This part holds a display module up against its frame and carries a circuit board behind it.

- Datum: centre of the display's back, mm; z toward the user, y up the slope. The display leans 25° from level.
- Display back: 127 x 98, flat, at z 0. Its flat cables leave at y -38, over a width of 24.
- Housing bosses: four, with level end faces, for 2.9 mm tapping screws driven straight up. Centres at x ±75, y -12.9 and 33.1, z -4.2.
- Display frame: four legs, 7 x 1.6, land at z 0 on x ±65, y -31.2 and 14.8.
- Circuit board: 96 x 64, 8 behind the display's back, on standoffs with 4.2 shanks at (±43, ±27).
- Load: 20 N push anywhere on the screen; at a lower corner this puts up to 30 N on one boss.
- Dry, inside the housing. 1,500 a year.

The bosses' faces are level while the display leans 25°, so the bracket has to change angle at each screw. I take a flat 2 mm plate, 128 x 88 mm, and bend down four ears by 25°. The screws then go in square and straight from below.

Each ear hangs on a neck 9.5 mm wide that reaches out beside the display. The frame's legs land on these necks, close to the screws. With 30 N on one ear, the neck sees 30 x 11 N mm of bending and 30 x 18 N mm of twist, together about 100 MPa. DX51D yields at about 140.

Laser and press brake suit 1,500 a year without a stamping tool. All four bends share one angle and a 2 mm inner radius. A 30 x 6 mm slot passes the flat cables straight to the board, whose standoffs are clinched into 4.2 mm holes. The zinc coat is protection enough indoors.

The model, in build123d:

```python
"""Display bracket."""

import math
from build123d import *

def sin(degrees):
    return math.sin(math.radians(degrees))


def cos(degrees):
    return math.cos(math.radians(degrees))


def tan(degrees):
    return math.tan(math.radians(degrees))


def corners(x, y):
    return [(-x, -y), (x, -y), (x, y), (-x, y)]


clearance = {3: 3.4, 4: 4.5}
clinch_d = 4.2
screen_tilt = 25
bracket_t, bracket_size = 2, (128, 88)
ear_x, ear_w, ear_bends, ear_root, ear_gap, ear_hole, ear_l = 75, 11, (-22, 24), 14, 4.5, 10, 15.5
bend_r = 2
cpu_holes = corners(43, 27)
ribbon_slot = (30, 6, -38)  # width, height, place along the slope


def rounded_outline(points, plane=Plane.XY):
    """A polygon whose corners are (x, y) or (x, y, radius)."""
    with BuildSketch(plane) as sketch:
        Polygon(*[p[:2] for p in points], align=None)
        for x, y, r in [p for p in points if len(p) > 2 and p[2]]:
            fillet(sketch.vertices().sort_by_distance((x, y, 0))[0], r)
    return sketch.sketch


def bracket_blank(reach):
    """The display bracket's flat, with its four fingers running on by reach past the knees."""
    with BuildSketch() as blank:
        RectangleRounded(*bracket_size, 4)
        for s in (-1, 1):
            for knee in ear_bends:
                inner, outer = s * (ear_x - ear_w / 2), s * (ear_x + ear_w / 2)
                add(rounded_outline([(0, knee - ear_root), (outer, knee - ear_root, 2), (outer, knee + reach), (inner, knee + reach), (inner, knee - ear_gap, 1), (0, knee - ear_gap)][::s]))
        with Locations((0, ribbon_slot[2])):
            SlotOverall(*ribbon_slot[:2], mode=Mode.SUBTRACT)
        with Locations(*cpu_holes):
            Circle(clinch_d / 2, mode=Mode.SUBTRACT)
    return blank.sketch


t, c, s = bracket_t, cos(screen_tilt), sin(screen_tilt)
with BuildPart() as bracket:  # its face is at z = 0; the ears are bent level
    extrude(bracket_blank(-2), -t)
    for knee in ear_bends:
        tip = (knee + ear_l * c, -ear_l * s)
        ear = [(knee - 2, 0), (knee, 0, bend_r + t), tip, (tip[0] - t * s, tip[1] - t * c), (knee - t * tan(screen_tilt / 2), -t, bend_r), (knee - 2, -t)]
        for x in (-ear_x, ear_x):
            extrude(rounded_outline(ear, Plane.YZ.offset(x)), ear_w / 2, both=True)
            with Locations(Location((x, knee + ear_hole * c, -ear_hole * s), (-screen_tilt, 0, 0))):
                Cylinder(clearance[3] / 2, 2 * t + 1, mode=Mode.SUBTRACT)

result = bracket.part
```
